Two wing panels slide on to one carbon tube that passes through an aircraft's fuselage. A screw from above locks each panel to the tube, and this part gives that screw something to hold in.

1. Tube: 40 outside, 36 inside, with open ends.
2. The screw is M6, square to the tube's axis, 24 in from the tube's end. It passes a 6.6 hole in the upper wall and reaches 18 below the tube's outer surface.
3. The panel weighs about 4.5 kg. In a 10 g snatch it could pull along the tube with 440 N.
4. Panels come off after every flying day, so the thread sees frequent use.
5. Nothing may stand out beyond the tube's end or its outside.
6. Outdoor use, damp storage.
7. 300 a year.

A thread cannot be cut in a 2 mm carbon wall, so the tube gets a solid plug at that place. I turn it from 6061-T6 bar, part it off, then drill and tap it across in a jig. Anodising protects it in the damp and keeps bare aluminium off the carbon.

It is 35.8 mm in diameter, which leaves 0.1 mm of glue all round in the 36 mm bore, and 24 mm long. Less the chamfer and the screw's hole, that gives π × 35.8 × 23 − 34 = 2,550 mm² of bond, so 440 N is only 0.17 MPa. One end has a 1 mm chamfer to start it into the tube without scraping off the glue.

The thread sits halfway along, so the plug lies 12 mm inside the tube's end. The screw engages about 16 mm, more than two and a half diameters, which suits aluminium that is screwed and unscrewed often. The full thread is 20 mm deep and the drilling 23 mm, so the screw never bottoms. The far side stays closed.

The model, in FreeCAD:

```python
"""Joiner plug. Bonded into the end of the tube (the joiner); the wing panel's screw goes into it.

Z runs into the tube from the plug's outer face, which lies 12 inside the tube's end; +Y is up, toward the screw.
"""

import FreeCAD as App
import Part
from FreeCAD import Vector

GLUE = 0.1
JOINER = (40, 36)
JOINER_PLUG = 24
JOINER_PLUG_TAP, JOINER_PLUG_DRILL = 20, 23

plug_ = Part.makeCylinder(JOINER[1] / 2 - GLUE, JOINER_PLUG)
plug_ = plug_.makeChamfer(1, [e for e in plug_.Edges if e.CenterOfMass.z > JOINER_PLUG - 0.01])

top = Vector(0, JOINER[1] / 2 - GLUE, JOINER_PLUG / 2)
down = Vector(0, -1, 0)
plug_ = plug_.cut(Part.makeCylinder(3, JOINER_PLUG_TAP, top, down))  # M6
plug_ = plug_.cut(Part.makeCylinder(2.5, JOINER_PLUG_DRILL, top, down))

result = plug_
Part.show(result)
```
